Background: an outdoor rover's frame has two long members at the very bottom, which tie its front and rear axle units together. This is one of them. x runs rearward from the centre of the first cross member.

- Four cross members, 20 mm wide, lie on its top face at x = 0, 100.7, 520 and 620.7. One M5 screw comes down through each, on the rail's centreline.
- M4 screws from above hold a servo at x = 201.4 and 271.4, a motor driver at 405.4 and 485.4, and the tail panel at 668.4, all on the centreline.
- Room: x from -13 to 696, 30 mm below the top face, 10.5 mm outboard of the centreline.
- Worst load: the rover grounds on a kerb, 600 N upwards midway between x = 100.7 and 520.
- Wet and gritty surroundings.
- Two are needed a year.

Nine screws land on one centreline, so a slotted profile suits the job: slot nuts take M4 and M5 anywhere along it, and the rail needs no drilled or tapped hole. I use 20 x 20 aluminium 6063-T6 with a 5 mm slot, sawn to length.

The grounding load decides the section. 600 N in the middle of a 419.3 mm span gives 63 N m. The profile's section modulus is about 750 mm³, so the stress is 84 MPa, half of the alloy's yield of about 170 MPa. With no hole at mid-span the full section works.

The rail runs from x = -10, flush with the first cross member's front face, to x = 690.4, which is 700.4 mm. That reaches past the tail panel's screw and stays 5.6 mm inside the rear limit. At 20 mm deep it uses two thirds of the height allowed.

The model, in CadQuery:

```python
"""Lower rail. The origin is on the rail's axis, 423.35 mm behind the first cross member's centre; x runs rearward."""

import cadquery as cq

PLATE = 6.35
BAR = 20  # slotted aluminium profile 20 x 20, slot 5
SLOT_W, SLOT_LIP, SLOT_DEEP, SLOT_ROOM, BAR_CORE = 5, 1.8, 6.35, 11.5, 4.2
TAIL_X = 273
FRONT_X = -373
TOWER_GAP = 68
POST_OFF = TOWER_GAP / 2 + PLATE + BAR / 2
KEEL_ENDS = (FRONT_X - POST_OFF - BAR / 2, TAIL_X - 6)


def profile(x0, x1):
    """Slotted profile 20 x 20, slot 5."""
    mouth, floor = BAR / 2 - SLOT_LIP, BAR / 2 - SLOT_DEEP
    half = [
        (SLOT_W / 2, BAR / 2 + 1),
        (SLOT_W / 2, mouth),
        (SLOT_ROOM / 2, mouth),
        (SLOT_ROOM / 2, 6.9),
        (SLOT_W / 2, floor),
    ]
    section = cq.Workplane("YZ", origin=(x0, 0, 0))
    groove = section.polyline(half + [(-y, z) for y, z in reversed(half)]).close().extrude(x1 - x0)
    core = section.circle(BAR_CORE / 2).extrude(x1 - x0)

    bar = section.rect(BAR, BAR).extrude(x1 - x0).edges("|X").fillet(1.5).cut(core)
    for angle in (0, 90, 180, 270):
        bar = bar.cut(groove.rotate((0, 0, 0), (1, 0, 0), angle))
    return bar


result = profile(*KEEL_ENDS)
```
